In each jaw of a bale grab a cross tube, 133 outside, takes the cylinder's push from a central pair of lugs to an arm at each side. This piece braces the corner between tube, lug and arm.

Measured along the tube from its middle, the lug's outer face is at 75 and the arm's inner face at 410. Both are flat and square to the tube. A fillet weld of leg 14 runs round the tube at each of them. On the side toward the cylinder, the lug offers 75 of height from the tube's surface and the arm about 300.

The lug brings up to 98 kN. In the jaw's own frame that force points outward and 30° to 40° below level, depending on how far the jaw is closed. All three neighbours can be welded to. The grab is painted and works outdoors; 100 pieces a year.

A flat plate braces best in the plane of the force, so this one is set at 30°, in line with the push of a closed jaw and 10° off at most.

It is laser-cut from 20 mm S355 and fills the 335 between lug and arm. At the lug it reaches 57 from the tube, inside the 75 on offer, with room for the weld. A corner cut of 18 leaves 39 of edge there. If the plate alone carried the 98 kN, the mean shear in that edge would be 98,000 / (39 × 20) = 126 MPa, below the 199 at which this plate yields in shear. Along the arm it widens to 247, which spreads the load over a long weld: 217, after a corner cut of 30.

The free edge is hollow, at a radius of 520, so the width grows smoothly from one end to the other. It ends in a straight nose of 15 at the arm, which gives the weld a blunt end to run round. Edges are broken by 0.5.

Both corners at the tube are cut off at 45°, as square ones would run into the 14 mm welds there and keep the plate from seating. The 18 at the lug clear the weld by 3, which the plate's own weld closes. The arm's corner loses 30, for the rain: the plate slopes down to the tube, and lug and arm close the ends of a trough that would hold water some 20 deep. This cut leaves a drain 11 wide beside the weld, which is to stay open.

The model, in CadQuery:

```python
"""Jaw gusset. x from the elbow tube along the arm, y from the lug to the arm."""

import cadquery as cq

EDGE = 0.5  # broken edges of turned pieces and cut plates, for hands and paint
LUG_T = 40
LUG_GAP = 70
LUG_FACE = LUG_GAP / 2 + LUG_T
ARM_Y = 430  # middle of each arm, from the tube's middle
ARM_T = 40
BETWEEN_ARMS = 2 * ARM_Y - ARM_T
GUSSET_T = 20
GUSSET_L = BETWEEN_ARMS / 2 - LUG_FACE
GUSSET_NARROW, GUSSET_WIDE, GUSSET_NOSE, GUSSET_R = 57, 247, 15, 520
GUSSET_SNIPE, GUSSET_DRAIN = 18, 30  # corners cut off at the tube: at the lug, clear of the weld; at the arm, to let rain out too


gusset = (
    cq.Workplane("XY")
    .moveTo(GUSSET_NARROW, 0)
    .radiusArc((GUSSET_WIDE, GUSSET_L - GUSSET_NOSE), GUSSET_R)
    .lineTo(GUSSET_WIDE, GUSSET_L)
    .lineTo(GUSSET_DRAIN, GUSSET_L)
    .lineTo(0, GUSSET_L - GUSSET_DRAIN)
    .lineTo(0, GUSSET_SNIPE)
    .lineTo(GUSSET_SNIPE, 0)
    .close()
    .extrude(GUSSET_T / 2, both=True)
    .faces("|Z")
    .edges()
    .chamfer(EDGE)
)

result = gusset
```
